In a robot's wrist, one drive runs inside another. This shaft takes torque from a spur wheel at the rear to a bevel pinion at the front, with a third shaft turning inside it.

All positions run forward from the wheel's rear face, in mm.

- Spur wheel: bore 40, from 0 to 16, keyed.
- Outside it, another drive with a 49 bore, from 21 to 125.
- Two ball bearings, 45 bore and 12 wide, at 137 to 149 and 434 to 446.
- Bevel pinion: bore 35, from 447 to 480, keyed; a 1 mm shim lies between it and the front bearing.
- Inner shaft: 22 in diameter, and 20 from 454 forward. Its needle bearing, 26 outside and 16 long, sits at 458 to 474.
- Torque: 15 N m rated, 38 N m peak, at 2,300 rpm, in oil.

We need 400 a year.

Torque is small; the nesting decides the sizes. Outside, the 49 mm bore leaves 2 mm round a 45 mm shaft. Inside, a 24 mm bore leaves 1 mm round the inner shaft.

The shaft is turned from 42CrMo4, 482 mm long, and steps up towards the middle: 40 mm for the wheel, 45 for the rear bearing, 48 between the bearings, then 45 and 35 at the front. Everything therefore goes on from its own end and stops on a shoulder, except the pinion, whose shim rests on the front bearing. For this the 45 mm seat ends at 445.5, 0.5 mm short of the bearing's face: the ring can be up to 0.12 mm narrower than 12, and if the seat ended flush, the shim would then stop on the shaft. So at least 0.38 mm stays free. Circlips behind the wheel and behind the rear bearing hold them. The rear bearing has to travel along a long 45 mm length to its seat, which I accept for the sake of one diameter.

Wheel and pinion are pressed on by 0.03 mm, with 8 mm keys. The needle bearing presses into the nose, where its seat is bored to 25.99 mm. The pinion's press fit round it squeezes it by about 0.016, to 25.974. The bearing has its clearance of 0.02 to 0.04 mm in a bore of 25.976, and so keeps all but 0.002 of it. With the 0.03 mm of the wheel and pinion, the seat would be bored to 25.97 and close to 25.954, and the bearing could lose all its clearance.

The nose is also the weak place: for 5 mm the keyway lies over the needle's bore and leaves 1.5 mm of wall. At peak torque, torsion is only about 6.5 MPa in the plain nose and 18 MPa in that wall. Even trebled at the keyway's corners, that is far below what 42CrMo4 bears, so it is acceptable.

The part in FreeCAD (millimetres):

```python
"""Hollow shaft. z runs forward from the wrist's centre; the wheel's rear face, from which the brief measures, is z = -518."""

import FreeCAD as App
import Part
from FreeCAD import Vector

PRESS, SNUG = 0.03, 0.012  # on the diameter in a pressed hub, and at a bearing's rings


def turned(profile):
    """The solid of a closed (radius, height) profile about z."""
    points = [Vector(r, 0, z) for r, z in profile]
    face = Part.Face(Part.makePolygon([*points, points[0]]))
    return face.revolve(Vector(0, 0, 0), Vector(0, 0, 1), 360)


def ring(inner, outer, z0, z1):
    """A plain ring, by its diameters."""
    return turned([(inner / 2, z0), (outer / 2, z0), (outer / 2, z1), (inner / 2, z1)])


CLIPS = {20: (19, 1.2, 26), 25: (23.9, 1.2, 30), 40: (37.5, 1.75, 50), 45: (42.5, 1.75, 54), 62: (59, 2, 72)}  # DIN 471 by shaft: groove, thickness, outside
GROOVE_PLAY = 0.1
KEY_LENGTH, KEY_WIDTH, KEY_HEIGHT, KEY_DEPTH = 14, 8, 5, 3  # DIN 6885


def keyseat(shaft, z):
    """A key's pocket on the +x side of a shaft along z."""
    x = shaft / 2 - KEY_DEPTH
    r = KEY_WIDTH / 2
    z0, z1 = z - KEY_LENGTH / 2 + r, z + KEY_LENGTH / 2 - r
    a, b, c, d = Vector(x, -r, z0), Vector(x, -r, z1), Vector(x, r, z1), Vector(x, r, z0)
    wire = Part.Wire([
        Part.LineSegment(a, b).toShape(),
        Part.Arc(b, Vector(x, 0, z1 + r), c).toShape(),
        Part.LineSegment(c, d).toShape(),
        Part.Arc(d, Vector(x, 0, z0 - r), a).toShape(),
    ])
    return Part.Face(wire).extrude(Vector(KEY_HEIGHT, 0, 0))


def steps(start, *lengths, chamfer=0.5, hollow=False):
    """The side of a stepped shaft or bore from z = start: (diameter, up to z), with a chamfer at each end."""
    side, z = [], start
    for d, end in lengths:
        side += [(d / 2, z), (d / 2, end)]
        z = end
    (r0, z0), (r1, z1), out = side[0], side[-1], chamfer if hollow else -chamfer
    return [(r0 + out, z0), (r0, z0 + chamfer), *side[1:-1], (r1, z1 - chamfer), (r1 + out, z1)]


def clip_groove(shaft, z, way):
    """The groove of a circlip that bears at z and lies to that side of it."""
    root, thickness, _ = CLIPS[shaft]
    return ring(root, shaft + 1, *sorted((z, z + way * (thickness + GROOVE_PLAY))))


PILOT_HEIGHT = 4
END_PLAY = 0.1  # between the housing of the two ball bearings and the part behind it
NEEDLE_SEAT = 25.99  # the pinion, which is pressed on round it, squeezes it to 25.974
A4_FACE = -385
GEAR_Z = {"A4": -492, "A5": -518, "A6": -544}
GEAR_BORE = {"A4": 62, "A5": 40, "A6": 20}
CARTRIDGE_BACK = A4_FACE + PILOT_HEIGHT + END_PLAY
CARTRIDGE_FRONT = -72
SEAT_RELIEF = 0.5  # the front bearing's seat ends so far short of its face, so that the pinion's shim rests on the ring
HOLLOW_NOSE = -41
NEEDLE_Z = -60

outside = steps(
    GEAR_Z["A5"] - 5,
    (GEAR_BORE["A5"] + PRESS, GEAR_Z["A5"] + 16),
    (45 + SNUG, CARTRIDGE_BACK + 12),
    (48, CARTRIDGE_FRONT - 12),
    (45 + SNUG, CARTRIDGE_FRONT - SEAT_RELIEF),
    (35 + PRESS, HOLLOW_NOSE),
)
inside = steps(GEAR_Z["A5"] - 5, (24, NEEDLE_Z), (NEEDLE_SEAT, HOLLOW_NOSE), hollow=True)
grooves = [clip_groove(40, GEAR_Z["A5"], -1), clip_groove(45, CARTRIDGE_BACK, -1)]
HOLLOW_KEYS = [keyseat(GEAR_BORE["A5"], GEAR_Z["A5"] + 8), keyseat(35, CARTRIDGE_FRONT + 10)]

shaft = turned([*outside, *inside[::-1]])
for tool in [*grooves, *HOLLOW_KEYS]:
    shaft = shaft.cut(tool)

result = shaft
Part.show(result)
```
